We need the wheel that takes the drive from a servo motor. The motor's brass pinion has 10 teeth of module 0.3, 20°, profile shift +0.35, at 8.4 mm centres; the reduction is 4.6:1. It delivers up to 18 mN m, at stall, and turns at up to 24,000 rpm without load, in both directions.

The wheel passes its torque, 83 mN m at most, to a hardened steel pinion of 13 teeth, module 0.3, shift +0.35. The end of that pinion is turned down to about 4.2 mm over its teeth for a length of 1.2 mm, and enters from above. The pinion has its own bore and runs on a pin, so the wheel only has to stay fixed and true on it. Another wheel turns 1.55 mm above this one's lower face and tilts a little. All of it runs in grease; make 30,000 a year.

A reduction of 4.6:1 from 10 teeth asks for 46, with a profile shift of -0.35 to keep the 8.4 mm centres. The tooth force is only 18 mN m / 1.5 mm = 12 N. A brass wheel 1.2 mm thick carries that, and it leaves 0.35 mm to the wheel above.

The blank is turned, broached and hobbed. The hole is broached to the outline of the steel pinion's turned-down teeth, so those teeth act as the key and no separate one is needed. It is 0.04 mm tight over the tips and 0.02 mm on the flanks. The brass gives way when pressed, while the hardened pinion closes only slightly.

A shallow 120° countersink on the upper face leads the pinion in. Both faces are otherwise flat, and the hole runs right through the 1.2 mm, the full length of the pinion's turned-down end.

CAD program (CadQuery, mm):

```python
"""Wheel 1."""

import math
import cadquery as cq

LEAD_IN = 0.3
SHIFT, PRESSURE_ANGLE, THINNING, FAST_THINNING = 0.35, 20, 0.01, 0.03
WHEEL_1 = (0.3, 46, -SHIFT, FAST_THINNING)
PINION_1 = (0.3, 13, SHIFT, THINNING)
WHEEL_1_W = 1.2
SOCKET_ANGLE = 120
PRESS = 0.04
LIGHT_PRESS = 0.02


def polar(r, angle):
    return r * math.cos(angle), r * math.sin(angle)


def pitch_radius(gear):
    return gear[0] * gear[1] / 2


def tip_radius(gear):
    return pitch_radius(gear) + gear[0] * (1 + gear[2])


def root_radius(gear):
    return tip_radius(gear) - 2.25 * gear[0]


def half_tooth(gear, r):
    """Half the angle that an involute tooth takes at radius r."""
    module, count, shift, thinning = gear
    angle = math.radians(PRESSURE_ANGLE)
    at = math.acos(min(pitch_radius(gear) * math.cos(angle) / r, 1))
    return (math.pi / 2 + 2 * shift * math.tan(angle) - thinning / module) / count + math.tan(angle) - angle - math.tan(at) + at


def teeth(gear, less=0):
    """The outline of a spur gear, with a tooth on +x; each tooth thinner by less."""
    root, tip, step = root_radius(gear), tip_radius(gear), 2 * math.pi / gear[1]
    start = max(root, pitch_radius(gear) * math.cos(math.radians(PRESSURE_ANGLE)))
    middle = (start + tip) / 2
    flank = lambda k, side, r: polar(r, k * step + side * (half_tooth(gear, r) - less / 2 / r))
    outline = cq.Workplane("XY").moveTo(*flank(0, -1, root))
    for k in range(gear[1]):
        if start > root:
            outline = outline.lineTo(*flank(k, -1, start))
        outline = (
            outline.threePointArc(flank(k, -1, middle), flank(k, -1, tip))
            .threePointArc(polar(tip, k * step), flank(k, 1, tip))
            .threePointArc(flank(k, 1, middle), flank(k, 1, start))
        )
        if start > root:
            outline = outline.lineTo(*flank(k, 1, root))
        outline = outline.threePointArc(polar(root, (k + 0.5) * step), flank(k + 1, -1, root))
    return outline.close()


def stub_radius(pinion):
    """A pinion's teeth are turned down this far where they key into its wheel."""
    return round(tip_radius(pinion) - 0.9 * pinion[0], 2)


def socket_bore(pinion):
    """The socket's diameter over the tips of its teeth."""
    return round(2 * root_radius(pinion) + 0.25 * pinion[0], 1)


def socket(pinion, width):
    """The broached hole that takes a pinion's stub, tight on tips and flanks."""
    stub = cq.Workplane("XY").circle(stub_radius(pinion) - PRESS / 2).extrude(width)
    return teeth(pinion, LIGHT_PRESS).extrude(width).intersect(stub)


def socket_mouth(pinion):
    """The diameter of the countersink that leads the stub in."""
    return round(2 * stub_radius(pinion) + LEAD_IN, 1)


gear = WHEEL_1
width = WHEEL_1_W
pinion = PINION_1

result = (
    teeth(gear)
    .extrude(width)
    .faces(">Z")
    .workplane(origin=(0, 0, width))
    .cskHole(socket_bore(pinion), socket_mouth(pinion), SOCKET_ANGLE)
    .cut(socket(pinion, width))
)
```
